- Closes the signal box behind a robot's base, and carries its connector and three hose couplings.
- Datum: centre of the box's rim, x across, y up.
- Box rim: 244 × 262 mm, corners R12, with M6 threads at x = ±109, y = ±118.
- Connector: body 34 × 58 mm through the lid at the centre, held from outside by four M4 screws at x = ±16, y = ±42. Its screws must hold without loose nuts inside the box.
- Three M12 bulkhead couplings with 18 mm nuts. They carry air and water, so they must stand outside the box, beside its +x edge and in its upper half, with room for a spanner.
- Load: 10 bar in 6 mm bores, 28 N each, plus plugging by hand.
- Dust and weld spatter. The works' deburring drum takes pieces up to 300 mm.
- Quantity: 1,500 a year.

One flat plate can do all of this, so it is laser cut from hot-rolled S235 steel with no bends. The connector's threads set the thickness: 5 mm gives an M4 screw seven turns, so no nuts are needed behind it.

The water couplings sit on an ear that continues the plate 48 mm past the box, from y = 16 to the top edge. A leak there drips outside. The three 13 mm holes lie 24 mm from the box's edge and 32 mm apart, which leaves a spanner room round each nut.

The connector's opening is 36 × 66 mm, 1 mm clear of its body on each long side. With the ear the lid is 292 mm wide, just inside the drum's limit, so its edges are tumbled rather than filed by hand. Paint keeps off rust.

CAD program (CadQuery, mm):

```python
"""Data lid."""

import cadquery as cq

CLEAR = {3: 3.4, 4: 4.5, 5: 5.5, 6: 6.6, 8: 9, 10: 11, 12: 13.5, 16: 17.5}

BOX_WIDTH = 244
BOX_LOW = 14
BOX_HIGH = 276
LID_SHEET = 5

BOX_HALF = BOX_WIDTH / 2, (BOX_HIGH - BOX_LOW) / 2
LID_SCREWS = [(sx * (BOX_HALF[0] - 13), sy * (BOX_HALF[1] - 13)) for sx in (-1, 1) for sy in (-1, 1)]
DATA_SOCKET = 17, 29  # heavy rectangular connector: half width and half length of the insert
SOCKET_SCREWS = [(sx * (DATA_SOCKET[0] - 1), sy * (DATA_SOCKET[1] + 13)) for sx in (-1, 1) for sy in (-1, 1)]

OUTLET_HOLE = 13
INLETS = [(BOX_HALF[0] + 24, y) for y in (40, 72, 104)]
DATA_LID_SHAPE = [
    (-BOX_HALF[0], -BOX_HALF[1]),
    (BOX_HALF[0], -BOX_HALF[1]),
    (BOX_HALF[0], 16),
    (BOX_HALF[0] + 48, 16),
    (BOX_HALF[0] + 48, BOX_HALF[1]),
    (-BOX_HALF[0], BOX_HALF[1]),
]


def make_data_lid():
    socket_window = (
        cq.Workplane("XY")
        .rect(2 * (DATA_SOCKET[0] + 1), 2 * (DATA_SOCKET[1] + 4))
        .extrude(LID_SHEET)
        .edges("|Z")
        .fillet(2)
    )
    blank = (
        cq.Workplane("XY")
        .polyline(DATA_LID_SHAPE)
        .close()
        .extrude(LID_SHEET)
        .edges("|Z and (<X or >X or <Y)")
        .fillet(12)
        .edges("|Z")
        .edges(cq.selectors.NearestToPointSelector((BOX_HALF[0], 16, LID_SHEET / 2)))
        .fillet(8)
        .cut(socket_window)
    )
    return (
        blank.faces(">Z")
        .workplane(origin=(0, 0, 0))
        .tag("top")
        .pushPoints(LID_SCREWS)
        .hole(CLEAR[6])
        .workplaneFromTagged("top")
        .pushPoints(INLETS)
        .hole(OUTLET_HOLE)
        .workplaneFromTagged("top")
        .pushPoints(SOCKET_SCREWS)
        .hole(4)
    )


result = make_data_lid()
```
